A finger works a small switch through this cap, which passes through the front panel of a living-room signal box. Measured forward from the switch's flat face along the stem's axis, the 3.5 mm stem ends at 5.75 mm and moves back 0.25 mm at 1.3 N; the face reaches 3 mm or more from the axis all round; the panel lies between 4.04 and 4.95 mm and has a 9.6 mm hole; a circuit board lies 4 mm below the axis, but is cut away over a 14 mm width from 1.05 mm forward. A thumb may push with 50 N, which the switch's frame can take and its contact dome cannot, the cap must not come out through the panel, and 50,000 are needed a year.

The dome has to be spared, so the cap carries its own stop: a 6 mm sleeve behind the flange that rests 0.25 mm short of the switch's face. Under a full push it lands there at no more than 50 N / 17 mm² = 3 MPa. Pressing the cap on until the sleeve touches, with the dome down, sets this gap to each switch.

Three crush ribs in the 3.7 mm bore bite 0.15 mm each into the stem, behind a lead-in that brings them to full height over 0.6 mm. The bore ends 0.3 mm past the stem's tip, so the stem never bottoms first. The sleeve takes only what exceeds the ribs' grip, though. That grip, roughly 3 × 0.45 mm × 2 mm × 40 MPa with friction of 0.2 to 0.3, or 20 to 30 N, goes through the dome when the cap is pressed on and again at each full push. Whether the dome stands that is open: get its limit from the switch's maker, measure the pressing force on the first caps, and shorten the ribs if it comes out higher.

An 11.2 mm flange, 1.5 mm thick, keeps the cap behind the panel. It sits 0.8 mm behind the panel at rest and 0.45 mm ahead of the board's cut edge when pressed. The 8.6 mm body has about 0.5 mm of play a side and stands 3 mm proud.

It is moulded in ABS with 1° of draft outside, parted at the flange's back and gated into the flange's rim, where the panel hides the mark.

The part in CadQuery (millimetres):

```python
"""Button cap. z = 0 is the flange's back, 1.75 mm forward of the switch's face at rest; +z points forward."""

import math

import cadquery as cq

STEM_D = 3.5
CAP_D = 8.6
CAP_EDGE = 0.5
DRAFT = 1
CAP_L, CAP_FLANGE_D, CAP_FLANGE_T = 6.2, 11.2, 1.5  # the flange keeps it behind the panel, 0.8 clear
SLEEVE_D, SLEEVE_L = 6, 1.5
CAP_BORE, CAP_BORE_L, CAP_LEAD_IN = STEM_D + 0.2, 4.3, 1  # deeper than the stem reaches
RIBS, RIB_R, RIB_BITE, RIB_L = 3, 0.25, 0.15, 3  # crush ribs in the bore grip the stem


def polar(radius, angle):
    return radius * math.cos(angle), radius * math.sin(angle)


sleeve = cq.Workplane("YX").circle(SLEEVE_D / 2).extrude(SLEEVE_L, taper=DRAFT)
cap = (
    cq.Workplane("XY")
    .circle(CAP_FLANGE_D / 2)
    .extrude(CAP_FLANGE_T, taper=DRAFT)
    .faces(">Z")
    .workplane(origin=(0, 0, 0))
    .circle(CAP_D / 2)
    .extrude(CAP_L - CAP_FLANGE_T, taper=DRAFT)
    .union(sleeve)
    .edges("%CIRCLE")
    .filter(lambda e: SLEEVE_D / 2 - 0.01 < e.radius() < CAP_D / 2 + 0.01)
    .fillet(CAP_EDGE)  # the face's edge, and the roots at both sides of the flange
)

# where the fillets beside a rib touch the bore and the rib
bore_r = CAP_BORE / 2
rib_at = STEM_D / 2 - RIB_BITE + RIB_R
root_r = RIB_R / 2
root_at = bore_r - root_r
root_angle = math.acos(
    (root_at**2 + rib_at**2 - (RIB_R + root_r) ** 2) / (2 * root_at * rib_at)
)
root_x, root_y = polar(root_at, root_angle)
share = RIB_R / (RIB_R + root_r)
touch_x, touch_y = rib_at + (root_x - rib_at) * share, root_y * share
touch_at, touch_angle = math.hypot(touch_x, touch_y), math.atan2(touch_y, touch_x)

pitch = 2 * math.pi / RIBS
bore = cq.Workplane("XY").moveTo(*polar(bore_r, math.pi / 2 - pitch + root_angle))
for i in range(RIBS):
    angle = math.pi / 2 + i * pitch
    bore = (
        bore.threePointArc(polar(bore_r, angle - pitch / 2), polar(bore_r, angle - root_angle))
        .tangentArcPoint(polar(touch_at, angle - touch_angle), relative=False)
        .threePointArc(polar(rib_at - RIB_R, angle), polar(touch_at, angle + touch_angle))
        .tangentArcPoint(polar(bore_r, angle + root_angle), relative=False)
    )
bore = bore.close().extrude(CAP_BORE_L)

rib_start = CAP_BORE_L - RIB_L
entry = cq.Workplane("XY", origin=(0, 0, rib_start)).circle(bore_r).extrude(-CAP_L)
lead_in = cq.Solid.makeCone(
    bore_r, STEM_D / 2 - 2 * RIB_BITE, CAP_LEAD_IN, pnt=cq.Vector(0, 0, rib_start)
)

result = cap.cut(bore, clean=False).cut(entry, clean=False).cut(lead_in, clean=False)
```
